A transformer's core stands on three supports across the tank's floor, one under each leg. The core is earthed at one chosen point, through the clamping beams, and these are earthed at the cover, so the supports must insulate them from the floor and from each other.

Heights are from the floor, y from the core's mid-plane.

- The core's stepped underside is at 20 mm out to y = ±150, at 30 mm out to ±173 and at 50 mm out to ±185.
- The beams' flanges, 12 mm thick, lie at 40 mm from y = ±190 to ±270, with a 14 mm hole for M12 at ±235. The support is fixed there before the core goes into the tank.
- Core, coils and hold-down springs load each support with about 13 kN.
- Pins of 25 mm diameter, 30 mm high, welded to the floor at y = 280 or -280, locate two of the three supports. One design must fit all places.
- Floor bars limit the length to y = ±315.
- Mineral oil, up to 94 °C.
- 600 a year.

The support has to insulate, carry weight in hot oil and fit a stepped core. Densified wood does all three and can be routed, so no mould is needed. Steel would join core, beams and floor electrically.

The block is 620 x 100 x 40 mm. Its full height carries the beams. Two steps are routed into the top, 30 mm high over a length of 348 mm and 20 mm high over 302 mm, so the core rests on both its wider packets with 1 mm of play at each end. Even if the widest packet took all the load, the pressure would be 13,000 N / (300 x 100 mm) = 0.43 MPa.

At ±235 mm a 13 mm hole takes the M12 bolt. Its head sits in a recess 32 mm wide and 12 mm deep, clear of the floor.

At ±280 mm a 26 mm hole drops over the locating pin, and a 44 mm recess below makes room for the pin's weld. Both ends have these holes, so any foot fits any leg, either way round.

The model, in FreeCAD:

```python
"""Core foot."""

import FreeCAD as App
import Part
from FreeCAD import Vector

SKID_H = 100
FLOOR_T = 12
FLOOR_Z = SKID_H + FLOOR_T
WINDOW_H = 700
PACKETS = ((180, 300), (160, 346), (120, 370))  # strip width, depth of stack: 22.9 V a turn at 1.67 T
CORE_W = PACKETS[0][0]
YOKE_CENTRES = WINDOW_H + CORE_W
CLAMP_H = 140
FOOT_L, FOOT_W, FOOT_H, FOOT_PIN_Y, FOOT_SUNK = 620, 100, 40, 280, 12
CORE_Z = FLOOR_Z + FOOT_H + CLAMP_H / 2 + YOKE_CENTRES / 2
LOW_YOKE_Z = CORE_Z - YOKE_CENTRES / 2
HANGER_Y = 235
SIDES = (-1, 1)

FOOT_STEPS = [(depth + 2, LOW_YOKE_Z - width / 2 - FLOOR_Z) for width, depth in PACKETS[:2]]  # length and level of each packet's seat
FOOT_RECESSES = ((32, HANGER_Y), (44, FOOT_PIN_Y))  # for a bolt's head and a locating pin's weld

part = Part.makeBox(FOOT_W, FOOT_L, FOOT_H, Vector(-FOOT_W / 2, -FOOT_L / 2, 0))
for s in SIDES:
    for d, y in ((13, HANGER_Y), (26, FOOT_PIN_Y)):
        part = part.cut(Part.makeCylinder(d / 2, FOOT_H, Vector(0, s * y, 0)))
for length, level in FOOT_STEPS:
    part = part.cut(Part.makeBox(FOOT_W, length, FOOT_H - level, Vector(-FOOT_W / 2, -length / 2, level)))
for s in SIDES:
    for d, y in FOOT_RECESSES:
        part = part.cut(Part.makeCylinder(d / 2, FOOT_SUNK, Vector(0, s * y, 0)))

result = part.removeSplitter()
Part.show(result)
```
